Four separate air lines have to pass from a fixed distributor into a turning shaft, and this part is the turning half of that joint. Zero is the floor of the socket in the shaft's end, 7.98 mm in diameter and 9 mm deep, where this part is pressed in.

The shaft's four passages open in that floor, 2.1 mm each, at 90° on a 4.2 mm circle. Bonded tubes of 2 mm outside diameter bridge the joint and reach 4 mm into this part. The distributor has an 8.2 mm bore that ends at 46 mm. Its ring channels are centred at 16, 22, 28 and 34 mm, one for each line. O-rings 8 × 1.5 sit at 13, 19, 25, 31 and 37 mm.

It swings 180° in 0.3 s at up to 8 bar, in greased but possibly damp air. Our drills go ten diameters deep. We make 1,500 a year.

The O-rings set the diameter at 8 mm, and their wear sets the material. I use stainless 420, hardened and ground, because it resists damp air and keeps its surface under the seals.

The spindle is 40 mm long, which carries it 3 mm past the last seal. Four passages of 2.1 mm run its whole length on the shaft's 4.2 mm circle. Drilled halfway from each end, each hole is 20 mm deep, or 9.5 diameters. About 0.85 mm of steel remains between neighbouring passages and to the outside.

A 2 mm cross hole leads from each passage to its own ring channel, at 16, 22, 28 and 34 mm, each turned 90° from the last. Their mouths are chamfered by 0.3 mm to spare the seals during assembly. The passages stay open at the free end, where a short bonded pin can shut each one beyond its cross hole. That end tapers to 7.3 mm over 1.2 mm, so the O-rings ride up without being cut.

CAD program (FreeCAD, mm):

```python
"""Air spindle. Runs in the distributor's seals. Each passage has a cross hole under its ring channel.

The socket's floor, zero in the brief, is z = 11 here, so every height is 11 mm more. Z points to the free end.
"""

import FreeCAD as App
import Part
from FreeCAD import Vector
from math import cos, radians, sin, tan

JIG_POINT = 118
LEAD_IN = 0.3
SPINDLE_D, SPINDLE_FROM, SPINDLE_TO, SEAL_LEAD_L, SEAL_LEAD = 8, 11, 51, 1.2, 0.35
PASSAGE_D, PASSAGE_PCD = 2.1, 4.2
CROSS_HOLE_D, CROSS_HOLE_DEPTH = 2, (SPINDLE_D - PASSAGE_PCD) / 2
PORT_FIRST_Y = 27
PORT_STEP = 6
PASSAGES = [(PORT_FIRST_Y + k * PORT_STEP, 90 * k) for k in range(4)]  # height, angle
OVERSHOOT = 1


def polar(r, angle):
    return r * cos(radians(angle)), r * sin(radians(angle))


def point_length(d, point):
    return d / 2 / tan(radians(point / 2))


def radial(r, angle, z):
    """A placement whose Z looks away from the Z axis."""
    return App.Placement(Vector(*polar(r, angle), z),
                         App.Rotation(Vector(0, 0, 1), Vector(*polar(1, angle), 0)))


def cross_drill():
    """The cross hole's drill, with its mouth at z = 0. The lead-in runs on past the mouth."""
    r = CROSS_HOLE_D / 2
    tip = point_length(CROSS_HOLE_D, JIG_POINT)
    shank = Part.makeCylinder(r, CROSS_HOLE_DEPTH - LEAD_IN, Vector(0, 0, -CROSS_HOLE_DEPTH))
    lead_in = Part.makeCone(r, r + 2 * LEAD_IN, 2 * LEAD_IN, Vector(0, 0, -LEAD_IN))
    point = Part.makeCone(0, r, tip, Vector(0, 0, -CROSS_HOLE_DEPTH - tip))
    return shank.multiFuse([lead_in, point])


# from the foot to the free end
r = SPINDLE_D / 2
foot = Part.makeCone(r - LEAD_IN, r, LEAD_IN, Vector(0, 0, SPINDLE_FROM))
shaft = Part.makeCylinder(r, SPINDLE_TO - SEAL_LEAD_L - SPINDLE_FROM - LEAD_IN,
                          Vector(0, 0, SPINDLE_FROM + LEAD_IN))
seal_lead = Part.makeCone(r, r - SEAL_LEAD, SEAL_LEAD_L, Vector(0, 0, SPINDLE_TO - SEAL_LEAD_L))
spindle = shaft.multiFuse([foot, seal_lead]).removeSplitter()

for _, angle in PASSAGES:
    spindle = spindle.cut(Part.makeCylinder(
        PASSAGE_D / 2, SPINDLE_TO - SPINDLE_FROM + 2 * OVERSHOOT,
        Vector(*polar(PASSAGE_PCD / 2, angle), SPINDLE_FROM - OVERSHOOT)))

tool = cross_drill()
for y, angle in PASSAGES:
    spindle = spindle.cut(tool.transformed(radial(SPINDLE_D / 2, angle, y).toMatrix()))

result = spindle.removeSplitter()
Part.show(result)
```
